A thin steel strip, 32 wide and 0.2 thick, seals the slot of a linear slide. Design the piece that holds it down at each end; 100 a year.

Take x outward from the slide body's end face, y from the middle, in mm. The strip lies on the floor of a pocket in the end block, 2 deep and 38 wide, which ends at x 22.2 with corners of radius 3.2. The block has M3 threads at x 17, y ±10.5, and the strip's end is forked round them. The strip is clamped without a pull, so the only load is what keeps it from creeping. The piece should finish level with the block's top. Slip-agent dust settles here and gets wiped off by hand.

Level with the block means 2 mm less the strip, so the clamp is 1.8 thick. That is no stock thickness, and the inner end needs a slope, so it is milled from 6061 and faced to size in soft jaws. Tumbling takes off the edges before anodising.

It measures 22 x 37.6 mm, which leaves 0.2 on each side of the pocket. The two outer corners have the pocket's radius of 3.2.

At the inner end a ramp 3 long brings the thickness down to 0.6, so a cloth meets a low step above the strip and not the full 1.8. Two 3.4 holes take M3 screws, and the forked strip can be slid to its natural place before they are tightened.

The model, in FreeCAD:

```python
"""Strip clamp."""

import FreeCAD as App
import Part
from FreeCAD import Vector

CLEARANCE = {2: 2.4, 2.5: 2.9, 3: 3.4, 4: 4.5}  # ISO 273, medium
CORNER = 3.2  # inside corners of small pockets


def across(half):
    return (-half, half)


BODY_TOP = 17
BLOCK_TOP = 19
CLAMP_L = 22
CLAMP_W = 37.6
CLAMP_RAMP = 3
CLAMP_NOSE = 0.6
CLAMP_SCREWS = [(17, y) for y in across(10.5)]  # from the body's end
STRIP_T = 0.2
CLAMP_T = BLOCK_TOP - BODY_TOP - STRIP_T

clamp = Part.makeBox(CLAMP_L, CLAMP_W, CLAMP_T, Vector(0, -CLAMP_W / 2, 0))
corners = [
    e for e in clamp.Edges
    if abs(e.CenterOfMass.x - CLAMP_L) < 1e-6 and e.BoundBox.YLength < 1e-3
]
clamp = clamp.makeFillet(CORNER, corners)

# the ramp down to the strip
ramp = Part.Face(Part.makePolygon([
    Vector(0, -CLAMP_W, CLAMP_NOSE),
    Vector(CLAMP_RAMP, -CLAMP_W, CLAMP_T),
    Vector(0, -CLAMP_W, CLAMP_T),
    Vector(0, -CLAMP_W, CLAMP_NOSE),
])).extrude(Vector(0, 2 * CLAMP_W, 0))
clamp = clamp.cut(ramp)

for x, y in CLAMP_SCREWS:
    clamp = clamp.cut(Part.makeCylinder(CLEARANCE[3] / 2, CLAMP_T + 2, Vector(x, y, -1)))

result = clamp.removeSplitter()
Part.show(result)
```
